This is the infeed table of a planer. Its height sets the depth of cut.

- Datums: the fixed outfeed surface and the axis of the depth screw.
- Travel: 0.3 mm above to 3.5 mm below the outfeed surface.
- Guide: a bush of 18.00 mm bore, from 13 to 54 mm down. The Tr 14 x 3 screw rises inside it to 40.5 mm down; its shoulder, 62.5 mm down, is the lower stop. An 18 mm retaining ring on this part, meeting the housing 55.5 mm down, is the upper stop.
- A 10.2 mm hole 35 mm rearward prevents turning. Below it a 15 mm spring pulls this part down through an 8 mm clip.
- The housing lies 12.9 mm down.
- The drum axis is 80 mm rearward and 28 mm down; knives sweep a 28 mm radius.
- Width 111 mm. Users also want to chamfer board edges on it.
- Load: 200 N at any corner.
- 30,000 a year.

Table, guide stem and anti-turn peg belong together, so they are one A380 die casting, cored to save metal, then milled, drilled and tapped.

The stem is 17.96 mm across and fills the bush over its full 41 mm at both ends of travel. With 0.04 mm of play the lip, 62 mm away, tilts 0.06 mm. A load of 200 N at the lip's corner gives 200 x 83 / 533 = 31 MPa at the stem's root.

The stem is tapped Tr 14 x 3, with at least 14.5 mm engaged. The wall is 1.7 mm round the thread, whose root in the stem is 14.5 mm across, and 1.25 mm at the ring's groove below it, the part's weak spots. Grooves near the ends of stem and peg take the ring and the clip.

The table is 9 mm deep with a 4 mm plate. Three V-grooves, 1, 1.5 and 2 mm deep, guide corners for chamfering; a rib behind each restores the metal it removes, but not at the lip's 1.2 mm edge, which the two deeper ones notch by up to 1.2 mm, nor over the stem's core, where the middle one leaves 2 mm. The lip is undercut and clears the knives by 1.4 mm at full depth.

CAD program (FreeCAD, mm):

```python
"""Front shoe, the infeed table.

z = 0 is its own working face, with z upward; +x is rearward, and x = 0 lies
127 mm rearward of the depth screw's axis.
"""

import math

import FreeCAD as App
import Part
from FreeCAD import Vector

SHOE_T = 9
SHOE_HALF = 55.5
SHOE_PLATE = 4
NOSE_X = -146
FRONT_LIP = -65
GROOVES = [(-26, 1), (0, 1.5), (26, 2)]  # chamfering grooves: place, depth
STEM_X, STEM_D, STEM_PLAY, STEM_L, STEM_TAP, STEM_BORE, STEM_MOUTH = -127, 18, 0.04, 59, 27, 32, (14.5, 3.5)
RING_BORE, RING_T, CLIP_BORE, CLIP_T, RING_END = 17, 1.2, 8, 1, 2  # for a ring DIN 471 18 x 1.2 and a clip DIN 6799 8
PEG_X, PEG_D, PEG_L = -92, 10, 30
RING_GROOVES = [(STEM_X, STEM_L, RING_BORE, RING_T + 0.1), (PEG_X, PEG_L, CLIP_BORE, CLIP_T + 0.1)]  # place, length, root, width
DEPTH_THREAD = (14, 3, 22)


def pin(x, d, start, end, draft=0):
    """A round boss or hole, d across at its start and narrowing toward its end."""
    height = abs(end - start)
    base = Vector(x, 0, start)
    direction = Vector(0, 0, end - start)
    if draft:
        end_radius = d / 2 - height * math.tan(math.radians(draft))
        return Part.makeCone(d / 2, end_radius, height, base, direction)
    return Part.makeCylinder(d / 2, height, base, direction)


def rectangle(x, y, length, width, radius=0):
    """The corners of a rectangle centred on x, y, each with its radius."""
    return [
        (x - length / 2, y - width / 2, radius),
        (x + length / 2, y - width / 2, radius),
        (x + length / 2, y + width / 2, radius),
        (x - length / 2, y + width / 2, radius),
    ]


def block(corners, start, end, draft):
    """A convex block on corners (x, y, radius), narrowing toward its end."""
    count = len(corners)
    wires = []
    for z in (start, end):
        inset = abs(z - start) * math.tan(math.radians(draft))
        points = [Vector(x, y, z) for x, y, _ in corners]
        bends = []
        for i, point in enumerate(points):
            u = (points[i - 1] - point).normalize()
            v = (points[(i + 1) % count] - point).normalize()
            angle = u.getAngle(v)
            corner = point + (u + v) * (inset / math.sin(angle))
            radius = corners[i][2] - inset if corners[i][2] else 0
            reach = radius / math.tan(angle / 2)
            middle = corner + (u + v).normalize() * (radius / math.sin(angle / 2) - radius)
            bends.append((corner + u * reach, middle, corner + v * reach))
        edges = []
        for i, (first, middle, last) in enumerate(bends):
            if corners[i][2]:
                edges.append(Part.Arc(first, middle, last).toShape())
            edges.append(Part.LineSegment(last, bends[(i + 1) % count][0]).toShape())
        wires.append(Part.Wire(edges))
    return Part.makeLoft(wires, True, True)


def shoe_blank():
    """A shoe's outside, with its lip cut back round the drum."""
    plan = [
        (FRONT_LIP, -SHOE_HALF, 0),
        (FRONT_LIP, SHOE_HALF, 0),
        (NOSE_X, SHOE_HALF, 0),
        (NOSE_X - 5, 0, 400),
        (NOSE_X, -SHOE_HALF, 0),
    ]
    undercut = Part.Face(Part.makePolygon([
        Vector(FRONT_LIP, -60, -1.2),
        Vector(FRONT_LIP - 13, -60, -SHOE_T - 1),
        Vector(FRONT_LIP + 2, -60, -SHOE_T - 1),
        Vector(FRONT_LIP + 2, -60, -1.2),
        Vector(FRONT_LIP, -60, -1.2),
    ])).extrude(Vector(0, 120, 0))
    return block(plan, 0, -SHOE_T, 2).cut(undercut)


def front_shoe_casting():
    x0, x1 = NOSE_X + 3, FRONT_LIP - 14
    pocket = rectangle((x0 + x1) / 2, 0, x1 - x0, 2 * (SHOE_HALF - 3), 2)
    pockets = block(pocket, -SHOE_T, -SHOE_PLATE, 4)
    rib_top = -SHOE_PLATE + 1
    for y, _ in GROOVES:
        pockets = pockets.cut(block(rectangle(-110, y, 100, 4), rib_top, -SHOE_T, 4))
    pockets = pockets.cut(block(rectangle(STEM_X, 0, 3, 120), rib_top, -SHOE_T, 4))
    for x, d in [(STEM_X, STEM_D), (PEG_X, PEG_D)]:
        pockets = pockets.cut(pin(x, d + 3, rib_top, -SHOE_T, 4))

    casting = shoe_blank().cut(pockets)
    for x, d, length in [(STEM_X, STEM_D - STEM_PLAY, STEM_L), (PEG_X, PEG_D, PEG_L)]:
        casting = casting.fuse(pin(x, d, -length, -SHOE_T))
    return (
        casting
        .cut(pin(STEM_X, 10.8, -STEM_L - 1, -3.5, 1))  # cored
        .cut(pin(PEG_X, 5.6, -PEG_L - 1, -5, 1.3))
    )


shoe = front_shoe_casting()
for y, depth in GROOVES:
    groove = Part.Face(Part.makePolygon([
        Vector(-200, y + depth, 0),
        Vector(-200, y, depth),
        Vector(-200, y - depth, 0),
        Vector(-200, y, -depth),
        Vector(-200, y + depth, 0),
    ]))
    shoe = shoe.cut(groove.extrude(Vector(400, 0, 0)))

major, pitch, _ = DEPTH_THREAD
for d, depth in [STEM_MOUTH, (major, STEM_TAP), (major - pitch, STEM_BORE)]:
    shoe = shoe.cut(pin(STEM_X, d, -STEM_L, depth - STEM_L))

for x, length, root, width in RING_GROOVES:
    z = RING_END - length
    shoe = shoe.cut(pin(x, STEM_D + 1, z, z + width).cut(pin(x, root, z, z + width)))

result = shoe.removeSplitter()
Part.show(result)
```
